Design the front half of a tin toy robot's hollow head and chest; 30,000 a year, indoor use. In mm: x from the middle, y back from the seam, z up from the floor.

- Rear half: laps outside yours, its rim at y −0.8. Half widths at the seam: 24 at z 39, 29.7 at z 80 to 92.5, 20 at z 108 to 130.5; top at z 137.3. Two tabs, 2.8 wide, enter your sides at y −2, z 70.
- Waist plate: 0.6 thick, top at z 39.1. Slots 1.3 × 4.4 at x ±23.6, y −5; edge notches 5.4 wide at x ±13, inner face at y −15.
- Film pane: 29.6 × 24.2 × 0.25, centred at z 72, with slots 1 × 3.4 at 12.25 sideways and 9.55 up and down.
- Arm rivets: 3 diameter, at y −5.5, z 89.
- Head strap: a tab 2.8 × 0.22 enters the crown at y −2.9.

Loads: 20 N down on the head, 0.55 N·m sideways at the waist.

A thin curved skin at this volume is a pressing: 0.22 tinplate, blanked, drawn, trimmed and pierced. Every section is widest at the seam, so the shell leaves its die straight back. The chest is the deepest point, at 24.1.

The rim runs to y +1.2, which gives a lap of 2 with the rear half. The flank stays at its full width from z 80 to 92.5, where the arm rivets pass through 3.1 holes.

The window is 24 × 18.6. A tab on each of its edges folds back through a slot of the pane and clamps it, so it needs no glue. Small notches beside each tab give the fold room.

Four tabs hold the waist: one of 4 wide on each flank, and two of 5 wide in front, through the notches. The front pair stands 26 apart. If it took the whole 0.55 N·m it would see 550/26 = 21 N a side, which is why these tabs are the wider ones.

Slots in both sides and in the crown take the neighbours' tabs.

CAD program (build123d, mm):

```python
"""Front shell. Face and chest in one pressing. closed = False gives it before its tabs are folded."""

import functools
import math
from build123d import *

TIN = 0.22  # tinplate of all covers
TAB_W = 2.8
TAB_T = 0.2
TAB_ROOT = 0.3  # how far such a tab is rooted in its wall
TAB_TIP = 2.0  # the end that is folded over
SLOT_L, SLOT_W = 3.2, 0.7
SHELL_ROWS = [
    (33.5, 22.8, 15.35, 15.7, 7.2, 0, 0.55),
    (39, 24, 15.35, 15.7, 7.2, 0, 0.55),
    (50, 26.6, 17.5, 15.7, 6.5, 0, 0.45),
    (62, 28.6, 19.85, 14.8, 6, 0, 0.35),
    (73, 29.5, 22, 14.5, 6, 0, 0.3),
    (80, 29.7, 23.35, 14.5, 6.5, 0, 0.3),
    (84, 29.7, 24.1, 14.5, 7.5, 0, 0.3),
    (88, 29.7, 24, 13.8, 7.5, 0, 0.35),
    (92.5, 29.7, 22.7, 12, 7, 0, 0.42),
    (96.5, 29, 21, 10, 6, 0, 0.48),
    (99.5, 27.4, 19.7, 8.5, 5, 0, 0.52),
    (101.5, 25, 19, 7, 4.5, 0, 0.55),
    (103, 22.4, 18.6, 6, 4.5, 0, 0.55),
    (105, 20.7, 18.3, 5, 4.2, 0, 0.55),
    (108, 20, 18.2, 4.5, 4, 0, 0.55),
    (113, 20, 18.2, 4.5, 4, 0.3, 0.55),
    (120, 20, 18.2, 4.5, 4, 1.4, 0.55),
    (126, 20, 18.2, 4.5, 4, 2.6, 0.55),
    (130.5, 20, 18, 4.5, 4, 3.2, 0.55),
    (132.2, 19.3, 17.2, 4.4, 3.9, 3.4, 0.55),
    (133.3, 18, 16, 4.2, 3.8, 3.5, 0.55),
    (133.9, 16.4, 14.7, 4, 3.7, 3.6, 0.55),
    (134.8, 15.5, 14, 3.8, 3.6, 3.6, 0.55),
    (136, 14.9, 13.4, 3.6, 3.5, 3.6, 0.55),
    (136.8, 13.4, 12, 3.3, 3.4, 3.2, 0.55),
    (137.2, 10.4, 9.2, 2.8, 3.3, 1.7, 0.55),
    (137.3, 5.5, 5, 2, 3.2, 0, 0.55),
]  # the back repeats the front's depths
CROWN_Z = SHELL_ROWS[-1][0]
BELLY_Y = SHELL_ROWS[0][2]  # below the waist the front runs straight down
SHOULDER_X = max(row[1] for row in SHELL_ROWS)
SHELL_STEPS = 3  # sections from row to row
SHELL_RUN = 8  # the drawn wall runs this far past the seam before it is trimmed
FRONT_LAP, REAR_LAP, LAP_GAP = 1.2, 0.8, 0.05  # the rear shell laps over the front one
SEAM_TAB_Z = 70  # one tab on each side tucks into the front shell
SEAM_TAB_OUT = 1.0
WAIST_TAB_Y = 5
WAIST_TAB_W = 4
BELLY_TAB_X = 13
BELLY_TAB_W = 5
WINDOW_Z, WINDOW_W, WINDOW_H, WINDOW_R = 72, 24, 18.6, 1
RELIEF, RELIEF_W = 0.45, 3.8  # the notches in which the window's tabs fold
PANE_T = 0.25
BAND_W = 6
SHOULDER = (-5.5, 89)  # y, z
RIVET_HOLE = 3.1
WAIST_Z = 38.5  # top of the leg box
WAIST_T = 0.6  # it carries the body on the motor
WAIST_TOP = WAIST_Z + WAIST_T


def polar(centre, distance, degrees):
    return (centre[0] + distance * math.cos(math.radians(degrees)), centre[1] + distance * math.sin(math.radians(degrees)))


def bearing(a, b):
    return math.degrees(math.atan2(b[1] - a[1], b[0] - a[0]))


def ribbon(moves, thick, start=(0, 0), heading=0):
    """The edge view of a bent strip. moves: lengths and (angle, radius) along its middle."""
    sides, point = ([], []), start
    for move in moves:
        if isinstance(move, tuple):
            angle, radius = move
            hand = math.copysign(90, angle)
            centre = polar(point, radius, heading + hand)
            steps = [(polar(centre, radius, heading - hand + angle * k / 2), heading + angle * k / 2) for k in range(3)]
        else:
            steps = [(point, heading), (polar(point, move, heading), heading)]
        for edges, across in zip(sides, (90, -90)):
            spots = [polar(p, thick / 2, h + across) for p, h in steps]
            edges.append(Edge.make_three_point_arc(*spots) if len(spots) == 3 else Edge.make_line(*spots))
        point, heading = steps[-1]
    ends = [Edge.make_line(sides[0][k] @ at, sides[1][k] @ at) for k, at in ((0, 0), (-1, 1))]
    return Face(Wire(sides[0] + sides[1] + ends))


def developed(moves):
    return sum(abs(math.radians(m[0])) * m[1] if isinstance(m, tuple) else m for m in moves)


def tab(root, along, toward, moves, closed, width=TAB_W, thick=TAB_T, sunk=TAB_ROOT):
    """A round-ended tab that leaves root; positive bends turn it toward 'toward'. Until it is closed it is straight."""
    moves = moves if closed else [developed(moves)]
    plane = Plane(root, x_dir=along, z_dir=Vector(along).cross(Vector(toward)))
    heading = sum(m[0] for m in moves if isinstance(m, tuple))
    profile = ribbon([sunk + moves[0], *moves[1:]], thick, (-sunk, 0))
    strip = Solid.extrude(profile.translate((0, 0, -width / 2)), (0, 0, width))
    way = Vector(*polar((0, 0), 1, heading))
    across = [e for e in strip.edges() if abs(e.length - thick) < 1e-4 and tuple(e.center())[:2] != (-sunk, 0)]
    corners = sorted(across, key=lambda e: e.center().dot(way))[-2:]
    return plane.location * strip.fillet(min(0.45 * width, 0.9 * moves[-1]), corners)


def smooth(rows, steps):
    """More rows between the given ones, on curves that pass through them and never overshoot."""
    spans = [math.dist(a[:3], b[:3]) for a, b in zip(rows, rows[1:])]
    rates = [[(v - u) / h for u, v in zip(a, b)] for a, b, h in zip(rows, rows[1:], spans)]
    slopes = [rates[0], *([2 * p * q / (p + q) if p * q > 0 else 0 for p, q in zip(a, b)] for a, b in zip(rates, rates[1:])), rates[-1]]
    out = []
    for k, h in enumerate(spans):
        for t in (i / steps for i in range(steps)):
            out.append([(1 + 2 * t) * (1 - t) ** 2 * a + t * (1 - t) ** 2 * h * p + t * t * (3 - 2 * t) * b + t * t * (t - 1) * h * q
                        for a, b, p, q in zip(rows[k], rows[k + 1], slopes[k], slopes[k + 1])])
    return out + [list(rows[-1])]


def inset(line, by):
    """The points of an open line, moved to its left."""
    ways = [bearing(line[max(k - 1, 0)], line[min(k + 1, len(line) - 1)]) for k in range(len(line))]
    return [polar(point, by, way + 90) for point, way in zip(line, ways)]


SHELL_FINE = smooth(SHELL_ROWS, SHELL_STEPS)


def shell_lines(by):
    """The side's outline (x, z) and the front's (depth, z), 'by' under the front shell's outer face."""
    side = inset([(r[1], r[0]) for r in SHELL_FINE], by)
    front = inset([(r[2], r[0] - r[5]) for r in SHELL_FINE], by)
    for k, z in ((0, SHELL_ROWS[0][0] - by), (-1, CROWN_Z - by)):
        side[k], front[k] = (side[k][0], z), (front[k][0], z)
    return side, front


def wall_at(line, z):
    """The point of such an outline at height z, and the way up along it."""
    a, b = next((a, b) for a, b in zip(line, line[1:]) if a[1] <= z <= b[1])
    return a[0] + (b[0] - a[0]) * (z - a[1]) / (b[1] - a[1]), Vector(b[0] - a[0], b[1] - a[1]).normalized()


@functools.cache
def shell_form(by):
    """Head and torso as one solid, from the front to past the seam; lofted from row to row."""
    sections, run = [], SHELL_RUN + by
    for (x, z), (depth, front_z), (_, _, _, flat, skirt, _, full) in zip(*shell_lines(by), SHELL_FINE):
        right, left = ([(s * x, -skirt, z), (s * x, -skirt - 0.55 * (depth - skirt), z), (s * (flat + full * (x - flat)), -depth, front_z), (s * flat, -depth, front_z)]
                       for s in (-1, 1))
        sections.append(Wire([Edge.make_line((x, run, z), (-x, run, z)), Edge.make_line((-x, run, z), right[0]), Edge.make_bezier(*right),
                              Edge.make_line(right[3], left[3]), Edge.make_bezier(*left[::-1]), Edge.make_line(left[0], (x, run, z))]))
    zones = [Shell.make_loft(sections[k:k + SHELL_STEPS + 1]) for k in range(0, len(sections) - 1, SHELL_STEPS)]
    return Solid(Shell([face for zone in zones for face in zone.faces()] + [Face(sections[0]), Face(sections[-1])])).fix()


@functools.cache
def shell_half(by, lap):
    with BuildPart() as half:
        add(shell_form(by))
        add(shell_form(by + TIN), mode=Mode.SUBTRACT)
        with Locations((0, lap, WAIST_TOP)):
            Box(3 * SHOULDER_X, 2 * SHOULDER_X, CROWN_Z, align=(Align.CENTER, Align.MAX, Align.MIN), mode=Mode.INTERSECT)
    return half.part


def side_frame(by, z, s):
    """Middle of a shell's side wall at height z: x, the way up along it, the way in."""
    x, up = wall_at(shell_lines(by + TIN / 2)[0], z)
    return s * x, Vector(s * up.X, 0, up.Y), Vector(-s * up.Y, 0, up.X)


def flank_tabs(closed):
    tabs = []
    for s in (-1, 1):
        x, up, inward = side_frame(0, WAIST_TOP, s)
        turn = math.degrees(math.acos(abs(up.X)))
        drop = (WAIST_T + TAB_T / 2 - TIN * (1 - abs(up.X))) / up.Z
        tabs.append(tab((x, -WAIST_TAB_Y, WAIST_TOP), -up, inward, [drop, (turn, TIN), TAB_TIP], closed, WAIST_TAB_W))
    return tabs


def belly_tabs(by, closed):
    fold = [WAIST_T + TAB_T / 2 - TIN, (90, TIN), TAB_TIP]
    return [tab((s * BELLY_TAB_X, by + TIN / 2 - BELLY_Y, WAIST_TOP), (0, 0, -1), (0, 1, 0), fold, closed, BELLY_TAB_W) for s in (-1, 1)]


def window_plane():
    """On the outer face in the middle of the window; its z points out, its y up."""
    front = shell_lines(0)[1]
    (low, _), (high, _) = (wall_at(front, WINDOW_Z + s * WINDOW_H / 2) for s in (-1, 1))
    return Plane((0, -(low + high) / 2, WINDOW_Z), x_dir=(1, 0, 0), z_dir=(0, -WINDOW_H, low - high))


PANE_TAB = [0.1, (90, TIN), TIN / 2 + PANE_T + TAB_T / 2 - 2 * TIN + 0.05, (90, TIN), 1.6]
PANE_TABS = [(size / 2 + RELIEF, 90 * k) for k, size in enumerate(2 * (WINDOW_W, WINDOW_H))]  # how far from the middle, which way
SEAM_SLOT_Y = -REAR_LAP - SEAM_TAB_OUT - SLOT_W / 2
CROWN_SLOT_Y = TIN + LAP_GAP - (BAND_W + SLOT_W) / 2  # the band's tab bears on its edge


def crown_slot():
    with BuildSketch() as slot:
        with Locations((0, CROWN_SLOT_Y)):
            RectangleRounded(SLOT_L, SLOT_W, 0.2)
    return Plane.XY.offset(CROWN_Z) * slot.sketch


closed = True

window, slot = window_plane(), crown_slot()
with BuildPart() as shell:
    add(shell_half(0, FRONT_LAP))
    with BuildSketch(window):
        RectangleRounded(WINDOW_W, WINDOW_H, WINDOW_R)
        Rectangle(WINDOW_W + 2 * RELIEF, RELIEF_W)
        Rectangle(RELIEF_W, WINDOW_H + 2 * RELIEF)
    extrude(amount=2, both=True, mode=Mode.SUBTRACT)
    with BuildSketch(Plane.YZ):
        with Locations(SHOULDER):
            Circle(RIVET_HOLE / 2)
        with Locations((SEAM_SLOT_Y, SEAM_TAB_Z)):
            RectangleRounded(SLOT_W, SLOT_L + 0.4, 0.2)
    extrude(amount=SHOULDER_X + 2, both=True, mode=Mode.SUBTRACT)
    extrude(slot, amount=2, both=True, mode=Mode.SUBTRACT)
    for far, way in PANE_TABS:  # four tabs fold back through the pane and clamp it
        add(window.location * tab((*polar((0, 0), far, way), -TIN / 2), (*polar((0, 0), -1, way), 0), (0, 0, -1), PANE_TAB, closed))
    add(flank_tabs(closed) + belly_tabs(0, closed))

result = shell.part
```
